- Joins a drum's roller bed to the single load cell that weighs it.
- Datum: the cell's middle, y toward the rear.
- Below: the cell's raised pad, 60 mm wide, from y = 35 to 87 mm. It has four M8 threads at x = ±15, y = 47 and 72 mm.
- Above: two cross beams of 50 mm square 304 tube, centred at y = ±125 mm.
- Four overload stops, 18 mm across flats, stand under the bed at x = ±30, y = ±125 mm. Their gap is 1 mm, and they must not touch in normal weighing.
- Load: 220 kg drum and 30 kg bed, 2,450 N. With the drum in place each beam brings 1,225 N.
- Solvent drips and vapour, 15 to 30 °C.
- 120 a year, for two beds per cabinet.

The cell holds the bed near one end only, so the front beam overhangs it. Stiffness decides the thickness: if the plate bends too far it rests on a stop, and the scale reads low.

It is a 12 mm plate of 304, 140 × 320 mm, laser-cut.

- **Bending.** From the front beam to the first row of screws is 172 mm. With the plate alone, 1,225 × 172³ / (3 × 200,000 × 20,160) is 0.5 mm, which leaves half the gap for the cell's own sinking.
- **Stress.** Across that row 122 mm of width remains: 1,225 × 172 / 2,930 mm³ gives 72 MPa.
- **Length.** The plate runs 10 mm past each beam, which leaves a ledge for the weld. Its underside also covers all four stops.
- **Holes.** Four of 9 mm clear the M8 screws, whose heads lie between the beams. They are drilled, being smaller than the plate is thick.

The model, in build123d:

```python
"""Bed plate."""

from itertools import product as grid
from build123d import *

TUBE = 50
BED_PLATE_T = 12
BEAM_OFFSET = 125
CELL_BOLTS = list(grid((-15, 15), (47, 72)))
ORIGIN = [(0, 0)]


def slab(w, h, z0, z1, r=0, at=ORIGIN, mode=Mode.ADD):
    """Rectangles with corner radius r, or full-round slots, between two heights."""
    with BuildSketch(Plane.XY.offset(z0)) as outline, Locations(*at):
        if 2 * r == min(w, h):
            SlotOverall(max(w, h), min(w, h), rotation=90 * (h > w))
        elif r:
            RectangleRounded(w, h, r)
        else:
            Rectangle(w, h)
    extrude(outline.sketch, z1 - z0, mode=mode)


def holes(d, at=ORIGIN):
    with Locations(*at):
        Hole(d / 2)


w = 140
h = 2 * BEAM_OFFSET + TUBE + 20
t = BED_PLATE_T
r = 5
drilled = [(9, CELL_BOLTS)]

with BuildPart() as piece:
    slab(w, h, -t, 0, r)
    for d, at in drilled:
        holes(d, at)

result = piece.part
```
